A glazed machine cabinet has two intermediate posts in its right wall, four a year in all. Each stands on a 2 mm deck and ends under a top rail 953 mm higher, held by an M6 screw from below and one from above. Horizontal rails 30 mm square meet it from front or rear, with their middles 108, 253 and 620 mm above the deck. Their end screws must still be tightened once the rail is in place. Panes 5 mm thick slide down beside the post and need 8.5 mm of cover, and one post also carries a light door's hinges at any height. People lean on the wall with about 200 N.

Panes, hinges and rails all want a groove along the full height, which slotted 30 × 30 mm profile in 6063-T6 has on all four sides. The 9.2 mm deep slots cover the panes, so I saw it to 953 mm and anodise it.

Leaning gives 200 × 0.953 / 4 = 48 N·m at mid-height. The section has about 2,950 mm³, so 16 MPa, with some 1.2 mm of deflection.

Both ends of the core are tapped M6, 20 mm deep, for the foot and head screws. The rails' screw heads sit inside the slots, so 5.5 mm holes run through the post at 108, 253 and 620 mm to let a key in from the far side. All three heights are drilled in both posts, which keeps them one piece, though one post leaves a hole unused.

The model, in CadQuery:

```python
"""Side post."""

import cadquery as cq

DECK = 322
PROFILE, SLOT_W, SLOT_LIP, SLOT_DEEP, SLOT_ROOM, SLOT_FLOOR, CORE_D = 30, 6.2, 3, 9.2, 16.4, 6.4, 5
HALF = PROFILE / 2
KEY_HOLE, END_THREAD = 5.5, 20
ROOF = 1305
TOP_Z = ROOF - HALF
WAIST_Z = 942
LOW_Z = 430
STEP_Z = 575


def profile_outline():
    side = [(HALF, 1 - HALF), (HALF, -SLOT_W / 2), (HALF - SLOT_LIP, -SLOT_W / 2), (HALF - SLOT_LIP, -SLOT_ROOM / 2),
            (HALF - SLOT_DEEP + (SLOT_ROOM - SLOT_FLOOR) / 2, -SLOT_ROOM / 2), (HALF - SLOT_DEEP, -SLOT_FLOOR / 2)]
    side += [(x, -y) for x, y in side[::-1]]
    return [p for turn in (lambda x, y: (x, y), lambda x, y: (-y, x), lambda x, y: (-x, -y), lambda x, y: (y, -x)) for p in (turn(*q) for q in side)]


start = DECK
end = TOP_Z - HALF
across_y = (LOW_Z, STEP_Z, WAIST_Z)

bar = (
    cq.Workplane("XY")
    .circle(CORE_D / 2)
    .polyline(profile_outline())
    .close()
    .extrude(end - start)
    .faces(">Z")
    .workplane()
    .hole(6, END_THREAD)
    .faces("<Z")
    .workplane()
    .hole(6, END_THREAD)
)

key_holes = (
    cq.Workplane("XZ", origin=(0, HALF, 0))
    .pushPoints([(0, z - start) for z in across_y])
    .circle(KEY_HOLE / 2)
    .extrude(PROFILE)
)

result = bar.cut(key_holes)
```
